- Fixed journal for three plastic rope rollers at the head of a climbing robot's ladder.
- It stands between two bracket cheeks whose inner faces are 75 mm apart. An M8 bolt through 9 mm holes in the cheeks pulls them together.
- The rollers are each 24.5 mm wide, with their middles at −25, 0 and +25 mm from the centre. Their bores will be made to suit this part.
- The rollers must stay free however hard the bolt is tightened.
- Worst load: each outer roller presses down with 1200 N when a fall is braked. The middle one carries only a cable.
- Slow turning, indoors, no lubrication.
- Yearly need: 4.

Tightening the bolt must not pinch the rollers, so this part has to be a spacer as well as a journal. A plain tube 75 mm long does both. The cheeks clamp on its ends, and the three rollers, 73.5 mm together, keep 1.5 mm of play between them.

The bore is 9 mm, to pass the M8 bolt. With a 5.5 mm wall the outside is 20 mm, and the rollers' designer is asked for bores of 20.2 mm. Each outer roller's load acts 12.5 mm from a cheek, so the bending moment is 1200 × 12.5 = 15 N m. On this section (753 mm³) that is about 20 MPa, without counting the bolt inside. Stainless 304 takes that alone without yielding, and it gives dry plastic a surface that won't rust.

The bolt squeezes the tube as well, and this sets the wall. A class 8.8 bolt at the usual 25 N m pulls with about 16 kN. On a 12 × 1.5 mm tube (49.5 mm²) that is 323 MPa, and 304 yields at about 205 MPa, so such a tube can shorten and swell until the rollers bind. A 16 × 3 mm tube yields at 25 kN, which is enough for a class 8.8 bolt, but one of class 12.9 yields only at about 40 kN and breaks at about 45 kN.

The 20 mm tube has 250 mm² and yields at 51 kN, so any M8 bolt breaks first. Even at 45 kN it bears 180 MPa from the bolt and 20 MPa from the rollers, together 200 MPa. It then shortens by 0.07 mm, of the rollers' 1.5 mm of play, and swells by less than 0.01 mm. So the rollers stay free however hard the bolt is tightened, whatever its class.

It is cut from 20 mm bright bar, drilled through and faced to length on a lathe, and tumbled to take the burrs off the ends. The outside stays as the bar comes.

CAD program (build123d, mm):

```python
"""Roller sleeve. It stands on z = 0, so the brief's centre is at z = 37.5."""

import functools
from build123d import *

TETHER_X = 25
DAVIT_GAP = 3 * TETHER_X
SLEEVE_D, SLEEVE_WALL = 20, 5.5  # the rollers turn on a tube that their bolt clamps between the davits, which are the brief's bracket cheeks; any M8 bolt breaks before this wall yields


def rod(d, z0, z1, at=((0, 0),), mode=Mode.ADD, on=Plane.XY):
    """Round bosses from z0 to z1 of a plane."""
    with Locations(*[on.location * Pos(x, y, min(z0, z1)) for x, y in at]):
        Cylinder(d / 2, abs(z1 - z0), align=(Align.CENTER, Align.CENTER, Align.MIN), mode=mode)


def bore(d, z0, z1, at=((0, 0),), on=Plane.XY):
    rod(d, z0, z1, at, Mode.SUBTRACT, on)


@functools.cache
def plain_ring(hole, d, high):
    with BuildPart() as piece:
        rod(d, 0, high)
        bore(hole, 0, high)
    return piece.part


result = plain_ring(SLEEVE_D - 2 * SLEEVE_WALL, SLEEVE_D, DAVIT_GAP)
```
